Inside a robot's forearm, this part carries the drive for the tool's twist from a gear wheel at the elbow to a small bevel gear at the wrist. It turns inside a tube of 15 mm bore, which itself turns.

Measured from the wheel's outer face, the wheel's hub fills 0 to 24 mm, with a 12 mm bore and a 4 mm keyway. It goes on last, by hand. The bevel gear sits at 831 to 846.5 mm, with a tight 12 mm bore. Thrust washers lie against the inner faces of both. Six needle bearings without inner rings, for a 12 mm shaft, are centred at 34, 78, 237, 618, 777 and 821 mm. Torque is 4.5 N m, 11.3 N m at peak, with the friction of the gears between this part and the tool counted in, at up to 4,150 rpm in grease. Wind-up at peak must stay below 3°. We build two a year.

The needles roll directly on this part, so its surface must be hard and ground. Hardened shaft bar of 12 mm comes that way, but it winds up too far, and thicker bar would lose most of its hard skin where it is ground down to 12 mm. The rod is therefore turned from shaft steel C53, 846.5 mm long, which ends it flush with both gears. The keyseat is milled while the steel is soft. Then the rod is hardened by induction to 60 HRC where the needles run, straightened, and ground to 12 mm on both sides of its thicker middle.

- **Wind-up.** Over the 826 mm between the gears' middles, 11.3 N m would twist a plain 12 mm rod by 11,300 × 826 / (80,000 × 2,036) = 0.057 rad, or 3.3°. This misses the limit of 3°. The needles and gears hold both ends to 12 mm, but between the two inner bearings the tube has room for more. There the rod is 13.5 mm thick over 355 mm, which leaves 0.75 mm all round. It winds up 11,300 / 80,000 × (471 / 2,036 + 355 / 3,261) = 0.048 rad, or 2.8°.
- **Stress.** The same 11.3 N m gives 33 MPa where the rod is 12 mm thick.
- **Whirling.** The longest span between bearings is 381 mm. Taken as simply supported, it whirls near 11,300 rpm, well above 4,150.

The thick middle runs from 250 to 605 mm, and so ends 13 mm from the centre of the nearest bearing on each side. It can't pass through the needles. The tube's designer is therefore asked for this order: the rod enters the tube from the wheel end, before the three needle bearings of that end, which are then pressed in over it with a tubular punch. The bevel gear is pressed on after that, with its thrust washer behind it and the rod held at the wheel end.

One keyseat, 4 mm wide, 20 mm long and 2.5 mm deep, starts 2 mm from the wheel end and stays within the hub. The wheel can therefore slide on after the rod is in its tube. The bevel gear's end stays plain for the press fit. Both ends have a 0.5 mm chamfer, to enter the needles and the gears.

The part in build123d (millimetres):

```python
"""Twist rod."""

from collections import namedtuple
from build123d import *

Gear = namedtuple("Gear", "module teeth start end")
Key = namedtuple("Key", "width height length floor")
RIGHT = Vector(1, 0, 0)
BACK = Vector(0, 1, 0)
LEAD_IN = 0.5


def facing(way, x=0, y=0, z=0):
    """The plane through a point that looks that way."""
    return Plane((x, y, z), x_dir=BACK if abs(way.X) > 0.9 else RIGHT, z_dir=way)


FOREARM = 1025
CASE_REAR = 70
SPUR_W = 12
TWIST_PLANE = CASE_REAR + 4
LAY_X = -102
MITRE = Gear(1.5, 28, 14.5, 24)
ROD_START, ROD_END = TWIST_PLANE - SPUR_W, FOREARM + LAY_X - MITRE.start
TWIST_ROD = ROD_END - ROD_START
ROD_KEY_AT = TWIST_PLANE - ROD_START
ROD_KEY = Key(4, 4, 20, 3.5)
ROD_MIDDLE, MIDDLE_D = (250, 605), 13.5  # thicker between the inner needle bearings, against wind-up


def steps(z, *runs, lead=LEAD_IN, inside=False):
    """A turned contour (r, z) from z upward through runs (diameter, end), with both ends chamfered."""
    points = []
    for d, end in runs:
        points += [(d / 2, z), (d / 2, end)]
        z = end
    (r0, z0), (r1, z1), out = points[0], points[-1], lead if inside else -lead
    return [(r0 + out, z0), (r0, z0 + lead), *points[1:-1], (r1, z1 - lead), (r1 + out, z1)]


def extruded(sketch, z0, z1, mode=Mode.ADD, plane=Plane.XY, taper=0):
    extrude(plane.offset(z0) * sketch, z1 - z0, dir=plane.z_dir, taper=taper, mode=mode)


def revolved(profile, plane=Plane.XY, mode=Mode.ADD, radius=0):
    """A contour (r, z) turned about the plane's normal, with its corners rounded to radius."""
    with BuildSketch(Plane(plane.origin, x_dir=plane.x_dir, z_dir=-plane.y_dir)) as sketch:
        Polygon(*profile, align=None)
        if radius:
            fillet([v for v in sketch.vertices() if v.X > 0.01], radius)
    revolve(sketch.sketch, Axis(plane.origin, plane.z_dir), mode=mode)


def key_outline(key):
    with BuildSketch() as sketch:
        SlotOverall(key.length, key.width, rotation=90)
    return sketch.sketch


def keyseat(key, z):
    extruded(key_outline(key), key.floor, key.floor + key.height, Mode.SUBTRACT, facing(RIGHT, z=z))


with BuildPart() as piece:
    revolved([(0, 0), *steps(0, (12, ROD_MIDDLE[0]), (MIDDLE_D, ROD_MIDDLE[1]), (12, TWIST_ROD)), (0, TWIST_ROD)])
    keyseat(ROD_KEY, ROD_KEY_AT)

result = piece.part
```
